This is the fixed half of a telescopic drying rail, 562 mm long. Measure from its left end.

- **Left end:** a steel nut, 11.3 mm across and 8 mm long, sits inside. Its groove, 3.9 mm wide and 0.4 mm deep, is centred at 4 mm; the groove's floor has a straight knurl, 3 mm wide with a pitch of 0.5 mm. The nut must stay put when a screw is tightened to 1 N m.
- **Inside:** a 10 mm rail (10.12 mm over its paint) slides out to the right. It carries a plastic slider with a rigid 11.1 mm collar, whose shoulder must be stopped at 478 mm.
- **Right end:** a plastic sleeve pushes on at any angle. Its three round pips, 1.14 mm in radius, reach 0.24 mm below the rail's surface, 6 mm from the end.

The rail must not yield at 7.5 N m. Wet laundry hangs on it. Eleven go into each rack, 1.1 million a year.

The 11.1 mm collar has to slide freely, so the bore is 11.4 mm. With a 0.3 mm wall that makes a 12 mm tube, and 7.5 N m gives about 240 MPa in the plain tube, against 355 MPa for S355. The stop bead narrows the tube and is to be tested under that load.

Everything else is done by rolling, with no holes to rust or snag. A bead 0.45 mm deep narrows the bore to 10.5 mm: the painted inner rail passes and the collar doesn't. Its centre lies at 479.7 mm, because the collar's corner meets the bead's flank 1.7 mm earlier. A narrow bead 0.3 mm deep, 6 mm from the right end, takes the sleeve's pips all round. A third bead at 4 mm crimps the tube into the nut's groove, where the knurl's teeth bite into it and keep the nut from turning with the screw.

The tube is sawn and powder coated first. The stop and sleeve beads are rolled on a mandrel, the inner rail goes in from the left, and the nut is crimped in last.

The model, in OpenSCAD:

```openscad
/*
Outer rail. Stop and keeper are rolled first, on a mandrel; the inner rail then goes in at the far end, and the nut is crimped in behind it.
*/

$fn = 96;

TUBE_T = 12;
WIDTH_MAX = 1080;
NUT_L = 8;
WASHER_T = 1;
OUTER_D = 12;
OUTER_L = 562;
RAIL_WALL = 0.3;
INNER_L = 548;
BEAD_DEEP = 0.45;
BEAD_R = 5;
// a narrow bead near the outer rail's mouth, which the sleeve clicks into at any angle
KEEPER_DEEP = 0.3;
KEEPER_R = 1.5;
KEEPER_AT = 6;
FLOOR = 2;
SLIDER_D = 11.1;
FRAME = 2 * TUBE_T + WASHER_T;
OUTER_BORE = OUTER_D - 2 * RAIL_WALL;
CRIMP_AT = NUT_L / 2;
CATCH = (SLIDER_D - OUTER_BORE) / 2 + BEAD_DEEP;
STOP_AT = WIDTH_MAX - 2 * (FRAME + FLOOR) - INNER_L + sqrt(CATCH * (2 * BEAD_R - CATCH));
d = OUTER_D;
length = OUTER_L;
beads = [
    [CRIMP_AT, BEAD_DEEP, BEAD_R],
    [STOP_AT, BEAD_DEEP, BEAD_R],
    [OUTER_L - KEEPER_AT, KEEPER_DEEP, KEEPER_R]
];
ARC_STEPS = 10; // segments in each half of a bead's arc

// arc that dips from x towards the axis, centred on height z; dir = 1 runs up, -1 runs down
function bead_arc(x, z, depth, radius, dir) =
    let (half_angle = acos(1 - depth / radius))
    [for (i = [-ARC_STEPS : ARC_STEPS])
        let (a = dir * half_angle * i / ARC_STEPS)
        [x - depth + radius * (1 - cos(a)), z + radius * sin(a)]];

// up the bore, then back down the outside
profile = [
    [OUTER_BORE / 2, 0],
    for (b = beads)
        each bead_arc(OUTER_BORE / 2, b[0], b[1], b[2], 1),
    [OUTER_BORE / 2, length],
    [d / 2, length],
    for (i = [len(beads) - 1 : -1 : 0])
        let (b = beads[i])
        each bead_arc(d / 2, b[0], b[1], b[2] - RAIL_WALL, -1),
    [d / 2, 0]
];

rotate_extrude()
    polygon(profile);
```
